A bomb disposal robot has a welded battery lid, and this part is the lid's foot, which presses a foam seal onto the hull; 120 are needed a year. Measured from the hull's rear edge and its centre-line, the lid's 2 mm walls stand on it with their outsides at 38 and 260 mm and at ±100 mm, the seal runs below it round a bay from 28 to 254 mm and ±93 mm in a band 8 mm wide, and steel spacers of 10 mm diameter at 268 mm and ±60 mm hold it 2 mm above the hull. A latch hook 14 mm wide pulls down on its first 8 mm at the rear, posts begin at ±104 mm, the deck begins at 278 mm, and a fuse and battery leads rise into the lid within ±88 mm, from 50 to 240 mm, in rain and mud.

The frame has to carry a weld, a seal and a latch in one plane, so I keep it a flat ring, laser-cut from 3 mm 5052, which welds well to a folded lid. Tumbling takes the sharp edges off.

Outside it measures 206 × 276 mm. That leaves 1 mm to the posts and 2 mm to the deck, and 3 mm beside the lid's side walls for the weld bead. The opening is 186 × 208 mm and starts 46 mm from the rear. The rear band is that wide because hook, seal and lid wall follow one another on it. Elsewhere the opening leaves 6 to 7 mm inside the lid's outer faces, so every wall stands fully on metal.

Two 5.5 mm holes sit over the steel spacers, so the M5 screws clamp metal on metal and the foam is squeezed by a set amount. The latch holds the rear.

The model, in CadQuery:

```python
"""Lid frame. x is measured from the hull's centre-line, y forward from a line 50 mm ahead of the hull's rear edge, and z up from the face on the seal."""

import cadquery as cq

CLEAR = {3: 3.4, 4: 4.5, 5: 5.5, 6: 6.6, 8: 9}  # ISO 273
HULL_Y = (-50, 640)
LID_BAY = (93, -4, 204)
LID_FRAME = (103, HULL_Y[0], 226)
LID_FRAME_T = 3
LID_SCREWS = [(-60, 218), (60, 218)]


def panel(x0, x1, y0, y1, t, r):
    """A rounded plate between limits, t thick, standing on z = 0."""
    return (
        cq.Workplane("XY")
        .center((x0 + x1) / 2, (y0 + y1) / 2)
        .rect(abs(x1 - x0), abs(y1 - y0))
        .extrude(t)
        .edges("|Z")
        .fillet(r)
    )


screws = cq.Workplane("XY").pushPoints(LID_SCREWS).circle(CLEAR[5] / 2).extrude(LID_FRAME_T)

frame = (
    panel(-LID_FRAME[0], *LID_FRAME, LID_FRAME_T, 4)
    .cut(panel(-LID_BAY[0], *LID_BAY, LID_FRAME_T, 6))
    .cut(screws)
)

result = frame
```
